The floating shell of a robotic mower stands on four coil springs. Design the sleeve that encloses each spring, keeps dirt out and ties the stud on top to the chassis.

Heights are from the floor of the chassis socket. The socket is 19.1 mm in bore and 8 mm deep, with a central spigot 7 mm across and 2 mm high. A 12 mm washer is screwed down onto the spigot. The spring is 12.6 mm outside and stands from 3 to 33 mm. The stud has a barb 14.2 mm across, then a neck 11 mm across from 35 to 38 mm, then a flange 19 mm across.

In a collision the stud tilts about mid height, by up to 18° one way and 9.5° the others, and must come back. The sleeve is outdoors all year, in sun, mud and wet grass. We need 80,000 a year.

The sleeve must bend easily yet hold at both ends, so I mould it in EPDM, which stands sun and water and can be stripped off a mandrel.

The floor is 2.5 mm thick round a 7 mm hole. The washer stops on the 2 mm spigot and so squeezes the floor by a fifth, however hard the screw is driven. The cuff is 19.4 mm across, a light squeeze in its 19.1 mm socket.

Above it, four ribs stand out to 22 mm. Between them the wall thins to between 1.6 and 1.9 mm, and there the sleeve bends. The inside is smooth and leaves the spring 0.2 mm a side at the foot and 0.6 mm near the top.

At the top an inward lip, 3 mm thick, fills the stud's neck. Its 11 mm opening stretches by 29 % over the 14.2 mm barb, then closes behind it.

CAD program (CadQuery, mm):

```python
"""Shell mount. A ribbed rubber sleeve round the mount's spring. Its floor is screwed to the chassis, and its lip is stretched by 29 % over the ball stud's barb."""

import cadquery as cq

MOUNT_H, MOUNT_D, MOUNT_CUFF, MOUNT_FLOOR, MOUNT_LIP, MOUNT_LIP_D = 38, 19, 8, 2.5, 3, 11
MOUNT_SPIGOT = (7, 2)


r, pitch, spigot, lip, throat = MOUNT_D / 2, (MOUNT_H - MOUNT_CUFF - 6) / 4, MOUNT_SPIGOT[0] / 2, MOUNT_H - MOUNT_LIP, MOUNT_LIP_D / 2
ribs = [p for k in range(4) for z in [MOUNT_CUFF + 1 + k * pitch] for p in ((r - 1, z + 0.5), (r + 1.5, z + pitch / 2 - 0.6), (r + 1.5, z + pitch / 2 + 0.6), (r - 1, z + pitch - 0.5))]
mount = (
    cq.Workplane("XZ")
    .polyline([(spigot, 0), (r - 0.6, 0), (r + 0.2, 1), (r + 0.2, MOUNT_CUFF + 0.5), *ribs, (r, MOUNT_H - 4.5), (r, MOUNT_H), (throat + 0.6, MOUNT_H), (throat, MOUNT_H - 0.8), (throat, lip),
               (6.9, lip), (6.5, MOUNT_FLOOR), (spigot, MOUNT_FLOOR)])
    .close()
    .revolve(360, (0, 0, 0), (0, 1, 0))
)

result = mount
```
